- Covers the top and front of a medical cart, where fluid gets spilt.
- Datum: lift axis, at the floor plate's top; x points rearward.
- Frame top: 525 mm up, with M5 threads at x = -170, 125 and 400, y = ±290 mm.
- Floor plate: front edge at x = -240, M5 threads at x = -231, y = ±200.
- Frame's front at x = -217. Side panels: inner faces at y = ±342, front edges at x = -258. Rear panel: inner face at x = 445, inside corners R30.
- The lift's fixed guide plate, 190 × 500 mm, stands up through the top, centred on the axis. The lift's bellows, 240 × 572 mm outside, are stuck to the top round it and keep fluid out.
- Mains inlet: 27.5 × 47.5 mm upright cut-out at y = 145, 70 mm up. Its cowl has four M5 screws, at y = 145 ± 36.5, 40 and 116 mm up.
- Protective earth: an M5 ring tag under the lower screw at y = 200, on bare metal.
- Cable grommet: 30 mm hole at x = 190, y = -40.
- Screen with its stand, 2.1 kg: two M5 at x = 248, y = -70 and -140.
- 30 a year.

Fluid runs from the top over the front edge, so I want no joint there. One sheet of 1.5 mm DC01 steel forms both faces. It is laser-cut with all its holes, then bent in small steps to a 32 mm outside radius at the nose and folded once at the foot.

The front stands at x = -247, which clears the frame and stays 11 mm behind the panels' front edges. A 26 mm lip turns inward onto the floor plate and takes the two lower screws. The sheet is 682 mm wide, leaving 1 mm to each side panel for a seal to bridge. Its rear corners have the rear panel's 30 mm radius.

The opening for the lift is 194 × 504 mm, 2 mm clear all round. The top rests on the frame and is held by six M5 screws, so 1.5 mm is enough for a light screen. Screw holes are 5.5 mm throughout. The sheet is painted against rust, but masked under the earth tag, because it carries the mains inlet and must be earthed.

Thirty a year suits a laser and a press brake; no tool is needed.

CAD program (FreeCAD, mm):

```python
"""Hood. The origin is on the lift axis at the ground, 130 mm below the floor plate's top."""

import math

import FreeCAD as App
import Part
from FreeCAD import Vector


CLEARANCE = {2.5: 2.9, 3: 3.4, 4: 4.5, 5: 5.5, 6: 6.6, 8: 9, 10: 11, 12: 13.5}
CART_PANEL = 10
CART_REAR_CORNER = 40
FLOOR_X = (-240, 444)
FLOOR_HALF = 341
FLOOR_Z = 122
FLOOR_THICK = 8
FLOOR_TOP = FLOOR_Z + FLOOR_THICK
FRAME_TOP = 655
FRAME_Y = 290
HOOD_THICK = 1.5
HOOD_FRONT = -247
HOOD_RADIUS = 32
HOOD_LIP = 26
HOOD_SCREWS_X = (-170, 125, 400)
HOOD_INLET = (145, 200)
HOOD_LIP_SCREWS = (-231, 200)
HOOD_GROMMET = (190, -40)
DECK = FRAME_TOP + HOOD_THICK
SCREEN_AT = (368, -105, 668)
STAND_SCREWS = (248, 35)
GUIDE_PLATE_SIZE = (190, 500, 15)


def block(x, y, z):
    """A box over the ranges x, y and z; a single number is a centred width."""
    x, y, z = (sorted(v) if isinstance(v, tuple) else (-v / 2, v / 2) for v in (x, y, z))
    return Part.makeBox(x[1] - x[0], y[1] - y[0], z[1] - z[0], Vector(x[0], y[0], z[0]))


def drill(places, d, depth, way=Vector(0, 0, -1)):
    """Round tools of diameter d that run from each place along way."""
    return [Part.makeCylinder(d / 2, depth, place, way) for place in places]


def at_level(z, spots):
    return [Vector(x, y, z) for x, y in spots]


def grid(a, b):
    return [(i * a / 2, k * b / 2) for i in (-1, 1) for k in (-1, 1)]


def bent(corners, thick, radii):
    """The section of a sheet in XZ with square bends to the left. corners follow its right-hand face; radii are the bends' inner radii."""
    points = [Vector(x, 0, z) for x, z in corners]
    ways = [(b - a).normalize() for a, b in zip(points, points[1:])]
    left = [Vector(-w.z, 0, w.x) for w in ways]
    other = [points[0] + left[0] * thick, *(p + (a + b) * thick for p, a, b in zip(points[1:], left, left[1:])), points[-1] + left[-1] * thick]
    outline = points + other[::-1]
    rounds = [0, *(r + thick for r in radii), 0, 0, *reversed(radii), 0]
    edges = []
    last = outline[-1]
    for k, (p, r) in enumerate(zip(outline, rounds)):
        back = (outline[k - 1] - p).normalize()
        ahead = (outline[(k + 1) % len(outline)] - p).normalize()
        start, end = p + back * r, p + ahead * r
        edges.append(Part.makeLine(last, start))
        if r:
            middle = p + (back + ahead) * (r * (1 - math.sqrt(0.5)))
            edges.append(Part.Arc(start, middle, end).toShape())
        last = end
    return Part.Face(Part.Wire(edges))


LIP_SPOTS = [(HOOD_LIP_SCREWS[0], way * HOOD_LIP_SCREWS[1]) for way in (-1, 1)]
DECK_SPOTS = [(x, way * FRAME_Y) for x in HOOD_SCREWS_X for way in (-1, 1)]
STAND_SPOTS = [(STAND_SCREWS[0], SCREEN_AT[1] + way * STAND_SCREWS[1]) for way in (-1, 1)]
REAR_INSIDE = CART_REAR_CORNER - CART_PANEL

INLET_HOLE = (27.5, 47.5)  # snap-in IEC 60320 C14 inlet
COWL_RISE = 8
COWL_SCREWS = (73, 76)
LIFT_OPENING = (GUIDE_PLATE_SIZE[0] + 4, GUIDE_PLATE_SIZE[1] + 4)
GROMMET = 30
HOOD_CORNERS = [(FLOOR_X[1], DECK), (HOOD_FRONT, DECK), (HOOD_FRONT, FLOOR_TOP), (HOOD_FRONT + HOOD_LIP, FLOOR_TOP)]
HOOD_RADII = (HOOD_RADIUS - HOOD_THICK, HOOD_THICK)


def cowl_screws():
    y, z = HOOD_INLET
    return [Vector(HOOD_FRONT, y + a, z + b + COWL_RISE) for a, b in grid(*COWL_SCREWS)]


def make_hood():
    """Deck and front in one sheet."""
    section = bent(HOOD_CORNERS, HOOD_THICK, HOOD_RADII)
    hood = section.translated(Vector(0, -FLOOR_HALF, 0)).extrude(Vector(0, 2 * FLOOR_HALF, 0))
    rear_corners = [
        e for e in hood.Edges
        if e.CenterOfMass.x > FLOOR_X[1] - 0.1 and abs(e.CenterOfMass.y) > FLOOR_HALF - 0.1
    ]
    hood = hood.makeFillet(REAR_INSIDE, rear_corners)

    y, z = HOOD_INLET
    width, height = INLET_HOLE
    tools = [block(*LIFT_OPENING, (FRAME_TOP, DECK))]
    tools += drill(at_level(DECK, DECK_SPOTS + STAND_SPOTS) + at_level(FLOOR_TOP + HOOD_THICK, LIP_SPOTS), CLEARANCE[5], HOOD_THICK)
    tools += drill(at_level(DECK, [HOOD_GROMMET]), GROMMET, HOOD_THICK)
    tools += drill(cowl_screws(), CLEARANCE[5], HOOD_THICK, Vector(1, 0, 0))
    tools.append(block((HOOD_FRONT, HOOD_FRONT + HOOD_THICK), (y - width / 2, y + width / 2), (z - height / 2, z + height / 2)))
    return hood.cut(tools)


result = make_hood()
Part.show(result)
```
